Design the front side of a hose drum. Datum is the front face of the spring case, 269 mm in diameter, which forms the middle of the winding barrel. Your part bolts to that face on three M5 studs at 120 mm radius, at 60, 180 and 300 degrees. A 32 mm hub nose comes through the centre, and a fixed 37 mm washer stands 2.7 mm in front of the datum.

The side wall for the hose must lie 28.2 mm in front of the datum. The hose is 15 mm thick and packs to a radius of 181 mm, with a loose strand out to 196.5 mm. Its inner end comes from the front to the winding side around 180 degrees, at about 150 mm radius, in a wire guard 17.6 mm across that needs room to shift. M5 screws for a hose clip go at 162.5 mm radius, at 160 and 200 degrees. Hose pull reaches 200 N. Hands touch the rim. The mounting foot is 234 mm below the axle. 20,000 a year.

One drawn dish does the whole job: floor on the spring case, barrel wall, and flange. It is 1.21 mm DC01, a drawing steel, and the case's floor backs it up. The wall opens by 2 mm in radius over its depth, and the corners have radii of 8 and 10 mm, so the sheet draws without tearing and the hose meets no sharp edge.

The flange is 420 mm across, which leaves 13.5 mm above the loose strand and 24 mm to the foot. Between radii of 175 and 185 mm it steps forward by 4.5 mm, which stiffens the thin ring. The rim is curled 8 mm deep, for stiffness and for hands.

The hose slot is 27 mm wide on a radius of 153 mm, so the guard has over 9 mm to shift. The floor stays 1.5 mm behind the fixed washer, and its 36 mm hole clears the hub nose. Holes are pierced after drawing, so they stay in place. Powder goes on before the curl, to cover its inside.

The model, in CadQuery:

```python
"""Front drum half."""

from itertools import pairwise
from math import cos, radians, sin, tan
import cadquery as cq

M5_HOLE = 5.5
DRUM_R, BARREL_R, BARREL_TAPER, FLANGE_Z, FACE_Z, DRUM_HOLE = 210, 134.5, 2, 42, 15, 36
FRONT_T = 1.21
FRONT_BLEND_R = 8
MOUTH_R = 10
STEP_FROM = 175
STEP_TO = 185
STEP_H = 4.5
STEP_R = 8
CURL_D, CURL_R, CURL_GAP = 8, 3.9, 2.5
SLOT_R, SLOT_W, SLOT_HALF_ANGLE = 153, 27, 9.5
CLAMP_SCREW_R, CLAMP_ANGLES = 162.5, (200, 160)
COVER_Z = FACE_Z - FRONT_T
STUD_R = 120
STUD_ANGLE = 60
FRONT_DISH = (FLANGE_Z - COVER_Z, FRONT_BLEND_R)


def polar(r, angle):
    return r * cos(radians(angle)), r * sin(radians(angle))


def ring_of(r, count, start=0):
    """Evenly spaced points on a circle."""
    return [polar(r, start + 360 * k / count) for k in range(count)]


STUDS = ring_of(STUD_R, 3, STUD_ANGLE)
CLAMP_SCREWS = [polar(CLAMP_SCREW_R, a) for a in CLAMP_ANGLES]


def outline(corners):
    """A closed profile through corners (x, y, radius), from a sharp first corner."""
    points = [cq.Vector(x, y) for x, y, _ in corners]
    profile = cq.Workplane("XZ").moveTo(points[0].x, points[0].y)
    for k in range(1, len(corners)):
        corner, r = points[k], corners[k][2]
        if not r:
            profile = profile.lineTo(corner.x, corner.y)
            continue
        back = (points[k - 1] - corner).normalized()
        ahead = (points[(k + 1) % len(points)] - corner).normalized()
        reach = r / tan(back.getAngle(ahead) / 2)
        start, end = corner + back * reach, corner + ahead * reach
        profile = profile.lineTo(start.x, start.y).tangentArcPoint((end.x, end.y), relative=False)
    return profile.close()


def other_side(corners, t):
    """The far face of a sheet that lies to the left of a line of corners."""
    normals = [cq.Vector(a[1] - b[1], b[0] - a[0]).normalized() for a, b in pairwise(corners)]
    moved = []
    for (x, y, r), before, after in zip(corners, normals[:1] + normals, normals + normals[-1:]):
        step = (before + after) * (t / (1 + before.dot(after)))
        moved.append((x + step.x, y + step.y, r and (r - t if before.cross(after).z > 0 else r + t)))
    return moved


def sheet_section(corners, t):
    return outline(corners + other_side(corners, t)[::-1])


def drum_line(depth, blend):
    """The face of a drum half that the hose lies on: floor, barrel, flange, step, and the curl."""
    ring, inside = depth + STEP_H, DRUM_R - CURL_D
    curl = [(DRUM_R, ring + CURL_D, CURL_R), (inside, ring + CURL_D, CURL_R), (inside, ring + CURL_GAP, 0)]
    return [(DRUM_HOLE / 2, 0, 0), (BARREL_R - BARREL_TAPER, 0, blend), (BARREL_R, depth, MOUTH_R), (STEP_FROM, depth, STEP_R), (STEP_TO, ring, STEP_R),
            (DRUM_R, ring, CURL_R), *curl]


def drum_half(dish, t):
    half = sheet_section(drum_line(*dish), t).revolve(360, (0, 0), (0, 1))
    studs = cq.Workplane("XY").pushPoints(STUDS).circle(M5_HOLE / 2).extrude(FLANGE_Z)
    return half.cut(studs)


def hose_slot():
    inner, outer = SLOT_R - SLOT_W / 2, SLOT_R + SLOT_W / 2
    start, end = 180 - SLOT_HALF_ANGLE, 180 + SLOT_HALF_ANGLE
    return (
        cq.Workplane("XY")
        .moveTo(*polar(inner, start))
        .threePointArc(polar(inner, 180), polar(inner, end))
        .tangentArcPoint(polar(outer, end), relative=False)
        .threePointArc(polar(outer, 180), polar(outer, start))
        .tangentArcPoint(polar(inner, start), relative=False)
        .close()
    )


clamp_screws = cq.Workplane("XY").pushPoints(CLAMP_SCREWS).circle(M5_HOLE / 2).extrude(FLANGE_Z)

result = (
    drum_half(FRONT_DISH, FRONT_T)
    .cut(hose_slot().extrude(FLANGE_Z))
    .cut(clamp_screws)
)
```
